A robot's visor hangs on a stalk of thin steel tube, which is screwed upright to a mast. This part reinforces the tube where the screws pull. Datum: the foot of the tube, on its centre line.
- Tube: 87 × 12 mm inside, wall 1.5 mm, inner corners of 1.5 mm; its back lies on the mast.
- Four M5 screws at x ±15, 15 and 93 mm up. They go in through holes in the tube's front wall, and their heads, 2.75 mm high, stay inside.
- Leads up to 3.5 mm thick run up the tube at x 0 and ±30, between and beside the heads, out of the key's way.
- Load: a hand of 150 N on the visor's edge, 588 mm forward, so 88 N m.
- 300 a year.

The moment tries to peel the tube's top off the mast. Between screw pairs 78 mm apart, 88 N m makes 1,130 N, or about 565 N on each upper screw. That would bulge the tube's 1.5 mm back wall, which spans 87 mm between the sides.

A flat plate inside the back wall spreads it. At 4.76 mm it is three times as thick as the wall, and it leaves 12 − 4.76 = 7.2 mm in front of it for a 3.5 mm lead. Should a lead stray across a head, it still has 7.2 − 2.75 = 4.5 mm there.

It is 83 mm wide, so it stands 2 mm from each side of the tube and clears the rounds of the inner corners by 0.5 mm, and 106 mm long, which covers both pairs of screws. It is laser-cut from S235, with four 5.5 mm holes and 3 mm corners. It is welded in place and painted with the stalk.

The model, in OpenSCAD:

```openscad
// Stalk doubler. Welded inside the tube's back wall, so that the screws pull on thick plate. y runs up from the tube's foot, z forward from the back wall's inner face.

$fn = 96;

clear_5 = 5.5;  // clearance hole
plate_t = 4.76;
mast_screw_x = 15;
stalk_w = 90;
stalk_wall = 1.5;
stalk_foot = 1415;
stalk_screws = [1430, 1508];
doubler_w = stalk_w - 4 * stalk_wall - 1;
doubler_l = 106;

module rounded_rectangle(w, l, r) {
    offset(r) square([w - 2 * r, l - 2 * r], center = true);
}

module doubler() {
    linear_extrude(plate_t)
        difference() {
            translate([0, doubler_l / 2]) rounded_rectangle(doubler_w, doubler_l, 3);
            for (z = stalk_screws, x = [-mast_screw_x, mast_screw_x])
                translate([x, z - stalk_foot]) circle(d = clear_5);
        }
}

doubler();
```
